- This screw locks a plug-in fan module in its bay. Turned clockwise it must first swing a pawl, then clamp it; turned back it must stay in the module.
- Datum: the seat under its head, at the bottom of a round recess 7.4 mm wide.
- Behind the seat: a 3.3 mm hole through a 4.8 mm wall. Its first 1.4 mm is widened to 4.65 mm for a 3 x 1 mm O-ring, which must run on a smooth surface.
- Behind the wall: a pawl 2 mm thick, tapped M3 x 0.5, in a pocket that ends 9.5 mm from the datum and is open at two adjoining sides, so at a corner.
- It must back out by two turns, 1 mm, and no more.
- Driven by a cross screwdriver; the pawl, pried at its tip, pulls on it with up to 230 N; dry indoor air; 50,000 a year.

A headed and thread-rolled screw in soft C10C steel suits the quantity, and the same softness lets its tip be pinched after assembly. It is blackened against rust.

The shank is 7.8 mm long: wall 4.8, pawl 2 and the 1 mm of travel. Behind it the last 1.5 mm is pinched to 3.9 x 1.8 mm, too wide for the pawl's thread, so the screw cannot leave. Locked, the tip ends 9.3 mm behind the seat, 0.2 mm short of the pocket's end.

The thread begins 3.8 mm below the head, so the O-ring always grips plain shank. A locking patch on the thread carries the pawl round before the screw advances.

The head is 6.8 mm wide, 0.3 mm clear of its recess all round, and 2.4 mm high, with a cross recess 1.5 mm deep. The 230 N pull gives 230 / 5.0 mm² = 46 MPa in the thread.

The part in CadQuery (millimetres):

```python
"""Lock stud. A captive screw; z = 0 is the underside of its head. A locking patch on its thread swings the pawl,
two more turns clamp it, and the tip is pinched flat behind it, through the open corner of the pawl's pocket."""

import cadquery as cq

LOCK_SEAT = -21
POCKET_FRONT = -16.2
STUD_D = 3
STUD_LIFT = 1
STUD_HEAD, STUD_HEAD_H, DOME_R = 6.8, 2.4, 1.3
CROSS, CROSS_DEPTH, CROSS_CONE = (3.8, 0.8), 1.5, (0.6, 1.3)  # the wings have a flat floor
CRIMP = (3.9, 1.8, 1.5)
PAWL_T = 2
SHANK = POCKET_FRONT - LOCK_SEAT + STUD_LIFT + PAWL_T
crimped = True

head = cq.Workplane("XY").circle(STUD_HEAD / 2).extrude(STUD_HEAD_H).faces(">Z").edges().fillet(DOME_R)

wings = cq.Workplane("XY").workplane(offset=STUD_HEAD_H).rect(*CROSS).extrude(-CROSS_DEPTH)
cone = cq.Workplane(obj=cq.Solid.makeCone(*CROSS_CONE, CROSS_DEPTH, pnt=cq.Vector(0, 0, STUD_HEAD_H - CROSS_DEPTH)))
head = head.cut(wings).cut(wings.rotate((0, 0, 0), (0, 0, 1), 90)).cut(cone)

shank = cq.Workplane("XY").circle(STUD_D / 2).extrude(-SHANK)

tip = cq.Workplane("XY").workplane(offset=-SHANK)
if crimped:
    tip = tip.rect(*CRIMP[:2]).extrude(-CRIMP[2])
else:
    tip = tip.circle(STUD_D / 2).extrude(-CRIMP[2])

result = head.union(shank).union(tip)
```
